Please case a metal weight that hangs on the strap of a pool cleaner, so that no metal touches the pool's liner. Two identical pieces close round it from above and below. They snap on by hand and come off with a blade.

Heights are from the middle of the strap, which is 22 mm wide and 5.4 thick and runs straight through. The weight is 27.4 mm across, 26.4 mm at its top, and reaches 8.7 mm. At each end, along the strap, a barb 12 mm wide stands out to 28.6 mm between 4.6 and 5.2 mm. The pool's floor can be 13 mm below the strap's middle, and the next weight is 76 mm away.

It knocks against walls and steps, in sun and chlorine. We use 300,000 a year.

Because both halves are alike, one mould serves all 300,000. Polypropylene suits it: it springs over a barb, takes knocks, and strips off a core with an undercut, so the mould needs no slide for the bead. It must be a UV-stabilised grade: plain polypropylene turns brittle in the sun, and a knock would then crack the cap and bare the metal.

That bead is 27.8 mm across. It clears the 27.4 mm weight and must stretch over the 28.6 mm barbs, where it catches by 0.4 mm a side. A cone below it leads the cap on.

The cap is 39 mm across and 10.4 high, which leaves 2.6 mm to the floor. Its ceiling stands 0.2 mm off the weight, so the two rims meet before the weight bottoms. The top is 1.5 mm thick, and the outside is rounded toward a broad rim for sliding over edges.

Notches of 22.2 mm let the strap through, each half taking half its thickness. A blade in the seam between the rims pries a cap off.

The model, in build123d:

```python
"""Weight cap. One of two like caps that meet round the strap; the bead inside snaps over two barbs of the core, and a blade in the seam takes it off."""

from build123d import *

STRAP_W = 22
STRAP_T = 5.4
WEIGHT_R = 19.5
WEIGHT_TOP_R = 15
WEIGHT_H = 10.4
CORE_R = 14.3
CORE_TOP_R = 13.2
CORE_H = 8.7
CORE_WAIST_Z = 4.2
CAP_CATCH = 0.4


def outline(plane, *points):
    """A closed sketch through points; a third number rounds that corner."""
    with BuildSketch(plane) as sketch:
        with BuildLine():
            Polyline(*[p[:2] for p in points], close=True)
        make_face()
        for x, y, radius in (p for p in points if len(p) == 3):
            fillet(sketch.vertices().sort_by_distance((x, y, 0))[0], radius)
    return sketch.sketch


ceiling, bead = CORE_H + 0.2, CORE_R - CAP_CATCH
with BuildPart() as cap:
    revolve(outline(Plane.XZ, (CORE_R + 2.4, 0), (WEIGHT_R, 0), (WEIGHT_R - 0.1, 2.5, 0.6), (WEIGHT_R - 2.2, 4.1, 2), (WEIGHT_TOP_R, WEIGHT_H, 1.5), (0, WEIGHT_H), (0, ceiling), (CORE_TOP_R + 0.25, ceiling, 0.5),
                    (CORE_R + 0.15, CORE_WAIST_Z + 1.1), (CORE_R + 0.15, CORE_WAIST_Z + 0.42), (bead, CORE_WAIST_Z + 0.2), (bead, CORE_WAIST_Z - 0.5)), Axis.Z)
    Box(3 * WEIGHT_R, STRAP_W + 0.2, STRAP_T + 0.1, mode=Mode.SUBTRACT)

result = cap.part
```
